50,000 of these are needed a year, one for each servo. The pinion takes the motor's torque to the first wheel of a reduction train. Heights are from the motor's front face.

- Motor shaft: 1.5 mm, knurled, ending at 3.6 mm. The motor's boss ends at 1.4 mm.
- Mating wheel: brass, 47 teeth, module 0.3, 20°, profile shift −0.4, face from 2.15 to 3.15 mm, on an axis 8.4 mm away.
- Reduction about 5.2:1.
- Torque 7.4 mN·m at stall, for seconds; up to 14,600 rpm unloaded.
- The motor is fitted with the pinion already on it, through a hole that narrows to 4.7 mm and is closed at 3.9 mm.
- Greased, 0 to 55 °C.

With 47 teeth opposite and 5.2:1 wanted, the pinion has nine. So few teeth would be badly undercut, so they are shifted outward by 0.4 module, matching the wheel. The tips are topped at 3.52 mm to keep a land of about 0.09 mm, and the pinion passes the 4.7 mm hole easily.

The tooth force is 7.4 / 1.35 = 5.5 N. Contact pressure is about 510 MPa, near the limit for brass but only at stall, so free-cutting brass will do. It turns and hobs quickly and needs no heat treatment.

The bore is 1.45 mm, a press fit of 0.05 mm on the knurled shaft, with 0.37 mm left under the tooth roots. At 2.0 mm long, the pinion overlaps the 1.0 mm wheel by about half a millimetre at each end, but its height on the shaft has less room than that. It stands from 1.6 to 3.6 mm, only 0.2 mm above the motor's boss and 0.3 mm below the closed end of the hole, so it is pressed on flush with the shaft's end, within 0.1 mm.

The part in FreeCAD (millimetres):

```python
"""Motor pinion, built from its foot, which stands 1.6 mm above the motor's front face."""

import math
import FreeCAD as App
import Part
from FreeCAD import Vector

MESHES = {"motor": (0.3, 9, 47, 0.4), "first": (0.3, 11, 49, 0.35), "second": (0.4, 10, 35, 0.35), "third": (0.4, 14, 39, 0.45)}
PRESSURE_ANGLE = 20
PINION_D = {"motor": 3.52, "first": 4.08, "second": 5.04, "third": 6.74}  # topped to a land of 0.4 module in steel, 0.3 in brass
PINIONS = {name: dict(module=m, teeth=pinion, shift=x, backlash=0.0) for name, (m, pinion, _, x) in MESHES.items()}
PINION_L = {"motor": 2.0, "first": 3.55, "second": 4.4, "third": 6.4}
MOTOR_SHAFT_D = 1.5
PINION_PRESS = 0.05


def polar(radius, angle):
    return Vector(radius * math.cos(angle), radius * math.sin(angle), 0)


def toothed(outside, module, teeth, shift, backlash):
    """An involute outline with a tooth on +x."""
    alpha, pitch_r = math.radians(PRESSURE_ANGLE), module * teeth / 2
    base, tip, root = pitch_r * math.cos(alpha), outside / 2, pitch_r - module * (1.25 - shift)
    thickness = module * (math.pi / 2 + 2 * shift * math.tan(alpha)) - backlash

    def half_angle(radius):
        roll = math.acos(min(base / radius, 1))
        return thickness / (2 * pitch_r) + math.tan(alpha) - alpha - math.tan(roll) + roll

    foot, step = base if base > root + 0.03 else root, 2 * math.pi / teeth
    flank = [(r, half_angle(r)) for r in (foot + share * (tip - foot) for share in (0, 0.12, 0.35, 0.68, 1))]
    edges = []
    for middle in (k * step for k in range(teeth)):
        rising, falling = ([polar(r, middle + side * a) for r, a in flank] for side in (-1, 1))
        before, after, following = (polar(root, middle + a) for a in (-flank[0][1], flank[0][1], step - flank[0][1]))
        arcs = [rising[:3], rising[2:], (rising[-1], polar(tip, middle), falling[-1]), falling[:1:-1], falling[2::-1]]
        if foot > root:
            edges.append(Part.LineSegment(before, rising[0]).toShape())
        edges += [Part.Arc(*arc).toShape() for arc in arcs]
        if foot > root:
            edges.append(Part.LineSegment(falling[0], after).toShape())
        edges.append(Part.Arc(after, polar(root, middle + step / 2), following).toShape())
    return Part.Face(Part.Wire(edges))


pinion = toothed(PINION_D["motor"], **PINIONS["motor"]).extrude(Vector(0, 0, PINION_L["motor"]))
pinion = pinion.cut(Part.makeCylinder((MOTOR_SHAFT_D - PINION_PRESS) / 2, PINION_L["motor"]))

result = pinion
Part.show(result)
```
